When staff open the lower door of a claw crane, the heap of soft toys behind it must stay in place, and this fixed wall holds it; 500 are needed a year. Measured back from the cabinet's front and up from the playfield, it stands between posts 660 mm apart, the left one with a hinge screw's head that stands out 4.5 mm beside the wall's edge, behind door flanges that reach 20 mm and in front of claw fingers at 34 mm, and it joins a steel waist rail whose lower flange is 10 mm deep with its upper face at 176.5 mm, 1 mm under a core tube. The 12 mm playfield is open over the prize chute from 321 to 93 mm left of the middle, a fence's foot covers it from 92 to 56 mm left, and the chute's front wall ends at the playfield's underside.

Toys push lightly, so 1 mm DC01 will do, folded and powder coated after it's welded to the rail. The wall's front face is 24 mm back: 4 mm behind the door flanges and 9 mm clear of the fingers. It is 646 mm wide, which leaves 7 mm at each post, and 2.5 mm at the hinge screw's head.

At the top, a 20 mm flange turns forward and lies between the rail's flange and its core, where it is welded. At the bottom, another 20 mm flange turns back onto the playfield, with three 5 mm holes for screws. It starts 48 mm left of the middle, clear of the fence's foot, and runs to 310 mm right.

Over the chute there is no playfield to stand on. There the wall runs on down as a tongue 224 mm wide, to 11.5 mm below the playfield's surface. That leaves 0.5 mm above the chute's wall, so no toy catches in the gap.

The part in build123d (millimetres):

```python
"""Apron. The front wall of the prize bed. It hangs from the waist rail, stands on the playfield, and reaches down to the chute."""

import math
from build123d import *

DEPTH = 700
CLEAR4 = 4.5
PANEL_T = 1
SILL = 724
WAIST_Z = 909
WAIST_H = 19
FIELD_T = 12
CHUTE_X = (-322, -92)
APRON_HALF, APRON_Y, APRON_FLANGE, APRON_FOOT = 323, 24, 20, (-48, 310)  # the fixed front wall of the prize bed
APRON_SCREWS = [(x, APRON_Y + 12 - DEPTH / 2) for x in (-30, 130, 290)]
X, Y, Z = Vector(1, 0, 0), Vector(0, 1, 0), Vector(0, 0, 1)
CUT = Mode.SUBTRACT


def across(axis, at):
    """The sketch plane square to an axis. Its coordinates are X: (y, z), Y: (x, z), Z: (x, y)."""
    return {"X": Plane.YZ.offset(at), "Y": Plane.XZ.offset(-at), "Z": Plane.XY.offset(at)}[axis]


def prism(sketch, axis, start, end, mode=Mode.ADD):
    """Extrudes a sketch along an axis, from start to end."""
    extrude(across(axis, start) * sketch, amount=end - start, dir={"X": X, "Y": Y, "Z": Z}[axis], mode=mode)


def discs(spots, d):
    with BuildSketch() as sketch:
        with Locations(*spots):
            Circle(d / 2)
    return sketch.sketch


def pads(spots, w, h, r=0):
    with BuildSketch() as sketch:
        with Locations(*spots):
            RectangleRounded(w, h, min(r, 0.499 * min(w, h))) if r else Rectangle(w, h)
    return sketch.sketch


def holes(axis, spots, d, start, end):
    prism(discs(spots, d), axis, start, end, CUT)


def block(x0, x1, y0, y1, z0, z1, mode=Mode.ADD):
    prism(pads([((x0 + x1) / 2, (y0 + y1) / 2)], abs(x1 - x0), abs(y1 - y0)), "Z", z0, z1, mode)


def bent(points, t, radii=None):
    """The section of a bent strip. The points are the corners of one face, and the metal lies to their left."""
    p = [Vector(*q) for q in points]
    ways = [(b - a).normalized() for a, b in zip(p, p[1:])]
    left = [Z.cross(w) for w in ways]
    edges, ends = [], []
    for depth in (0, t):
        here = first = p[0] + left[0] * depth
        for k, r in enumerate(radii or [t] * (len(p) - 2)):
            turn = math.copysign(1, ways[k].cross(ways[k + 1]).Z)
            face_r = r + t if turn > 0 else r
            centre = p[k + 1] + (left[k] + left[k + 1]) * (turn * face_r / (1 + ways[k].dot(ways[k + 1])))
            arc = [centre - n.normalized() * (turn * face_r - depth) for n in (left[k], left[k] + left[k + 1], left[k + 1])]
            edges += [Edge.make_line(here, arc[0]), Edge.make_three_point_arc(*arc)]
            here = arc[2]
        last = p[-1] + left[-1] * depth
        edges.append(Edge.make_line(here, last))
        ends.append((first, last))
    return Face(Wire([*edges, *(Edge.make_line(a, b) for a, b in zip(*ends))]))


def fold(axis, points, t, start, end, radii=None):
    """A bent strip, with its bends along the axis. The inside radius is one thickness unless given."""
    prism(bent(points, t, radii), axis, start, end)


def shifted(spots, dx=0, dz=0):
    return [(x + dx, z + dz) for x, z in spots]


top, zone = WAIST_Z - WAIST_H / 2 + PANEL_T - SILL, 2 * PANEL_T + 0.5
with BuildPart() as part:
    fold("X", [(APRON_Y - APRON_FLANGE, top), (APRON_Y, top), (APRON_Y, zone)], PANEL_T, -APRON_HALF, APRON_HALF)
    fold("X", [(APRON_Y, top / 2), (APRON_Y, 0), (APRON_Y + APRON_FLANGE, 0)], PANEL_T, *APRON_FOOT)
    block(CHUTE_X[0] + 3, CHUTE_X[1] - 3, APRON_Y, APRON_Y + PANEL_T, 0.5 - FIELD_T, zone)
    holes("Z", shifted(APRON_SCREWS, dz=DEPTH / 2), CLEAR4 + 0.5, 0, PANEL_T)

result = part.part
```
